Two equal handwheels feed the table and saddle of a benchtop mill-drill. Distances run outward along the axis from the inner face of the wheel's steel core.
- Core: a 21.9 mm shoulder ends at 16 mm. A 15 mm groove follows to 19 mm, then a knurled 16 mm neck to 27 mm. The wheel must hold fast on groove and neck.
- A washer bears on the core's end at 27 mm and must not press on the wheel.
- Dial: 40 mm across, up to 15.8 mm, free to turn.
- Crank handle: revolves on a screw with an 8 mm shoulder and an M6 thread 18 mm long, held by a nut 10 mm across flats and 5.2 mm high.
- Torque 1.25 N·m, by one hand.
- The lower wheel's axis is 65 mm above the bench.
- Oily hands, swarf, 5 to 40 °C.
- 6,000 wheels a year.

At 6,000 a year a mould pays, and it forms rim, web and handle boss in one shot round the steel core. Bakelite is stiff, stands oil and creeps little under the handle's nut.

The wheel is 102 mm across, which leaves 14 mm for the fingers above the bench. The handle sits at 36 mm radius, where 1.25 N·m takes 1.25/0.036 = 35 N. Its 15 mm boss just fits inside the rim.

The web is 5.5 mm thick, and the rim stands forward from it to a depth of 21 mm, which stiffens the disc and gives a grip for quick turning. A hexagonal pocket in the back, as deep as the web, holds the M6 nut so that the screw can be tightened from the front. The boss ends 18 mm above the wheel's back, to match the thread.

The plastic fills the core's groove and stops 0.3 mm short of its end, clear of the washer. The web's back stands 4.2 mm clear of the dial, but the plastic round the groove begins at 16 mm and clears it by only 0.2 mm. Flash there must be trimmed, or the dial binds.

The model, in build123d:

```python
"""Handwheel."""

from functools import cache
from math import cos, radians, sin, sqrt, tan
from build123d import *

UP = (0, 0, 1)
CUT = Mode.SUBTRACT
DRAFT = 1.5
CAST_EDGE = 2
WHEEL_D = 102
WHEEL_BACK = 20
WHEEL_FACE = 41
WHEEL_BLEND = 4
WHEEL_HUB_L = 27
INSERT_D, INSERT_GROOVE_D, INSERT_Z, WHEEL_WEB, WHEEL_ROUND = 16, 15, 16, 25.5, 1.5  # the steel core's neck, groove and shoulder; the web's front; the radius of the rim's edges
CRANK_R = 36
CRANK_BOSS_R = 7.5
CRANK_SEAT = 38


def out(distance):
    return Pos(0, 0, distance)


def shifted(places, distance):
    return [place * out(distance) for place in places]


def polar(radius, angle):
    return radius * cos(radians(angle)), radius * sin(radians(angle))


def outline(points, plane=Plane.XY):
    """A polygon; a third number at a corner is its radius."""
    with BuildSketch(plane) as sketch:
        with BuildLine():
            Polyline([p[:2] for p in points], close=True)
        make_face()
        for u, v, *radius in points:
            if radius and radius[0]:
                fillet(sketch.vertices().sort_by_distance((u, v, 0))[0], radius[0])
    return sketch.sketch


def hexagon(across_flats):
    return [polar(across_flats / sqrt(3), 60 * k) for k in range(6)]


def prism(shape, plane, length, mode, draft, radius):
    """Extrudes a sketch or an outline. With draft it narrows toward its far end, whose edge has this radius."""
    with BuildPart() as form:
        extrude(outline(shape) if isinstance(shape, list) else shape, abs(length), dir=UP, taper=draft)
        if radius:
            fillet(rim(form, -1), radius)
        if length < 0:
            mirror(about=Plane.XY, mode=Mode.REPLACE)
    add(plane * form.part, mode=mode)


def along_z(shape, z0, z1, mode=Mode.ADD, draft=0, radius=0):
    """Extrudes an outline of (x, y)."""
    prism(shape, Plane.XY.offset(z0), z1 - z0, mode, draft, radius)


def turn(points, mode=Mode.ADD):
    """Revolves an outline of (radius, z)."""
    revolve(outline(points, Plane.XZ), Axis.Z, mode=mode)


def cone(places, d0, d1, z0, z1, mode=CUT):
    with Locations(*shifted(places, (z0 + z1) / 2)):
        Cone(d0 / 2, d1 / 2, z1 - z0, mode=mode)


def boss(radius, z0, z1, face, places=(Pos(),), draft=DRAFT, blend=CAST_EDGE):
    """Drafted bosses that rise from a plate's face in a fillet."""
    lean, toe = tan(radians(draft)), radius + blend + 0.2
    with BuildPart() as form:
        turn([(0, z0), (toe + lean * (face - z0), z0), (toe, face), (radius, face, blend), (radius - lean * (z1 - face), z1), (0, z1)])
    add([place * form.part for place in places])


def rim(part, end):
    """The outer edges of the highest (-1) or lowest (0) flat face."""
    return part.faces().filter_by(Plane.XY).sort_by(Axis.Z)[end].outer_wire().edges()


@cache
def make_handwheel():
    radius, neck, groove, web, crank = WHEEL_D / 2, INSERT_D / 2, INSERT_GROOVE_D / 2, WHEEL_WEB, [Pos(CRANK_R, 0, 0)]
    with BuildPart() as wheel:
        turn([(groove, INSERT_Z), (15, INSERT_Z, 1), (16, WHEEL_BACK, 1), (radius + 0.2, WHEEL_BACK, WHEEL_ROUND), (radius - 0.2, WHEEL_FACE, WHEEL_ROUND),
              (radius - 5.5, WHEEL_FACE, 1), (radius - 6.5, web, WHEEL_BLEND), (11.5, web), (11, WHEEL_HUB_L - 0.3), (neck, WHEEL_HUB_L - 0.3), (neck, INSERT_Z + 3), (groove, INSERT_Z + 3)])
        boss(CRANK_BOSS_R, WHEEL_BACK + 3, CRANK_SEAT, web, crank, blend=WHEEL_BLEND)
        cone(crank, 6.6, 6.2, web, CRANK_SEAT)
        # pocket for the handle's nut
        along_z([(CRANK_R + x, y) for x, y in hexagon(10.4)], WHEEL_BACK, web, CUT, draft=1)
    return wheel.part


result = make_handwheel()
```
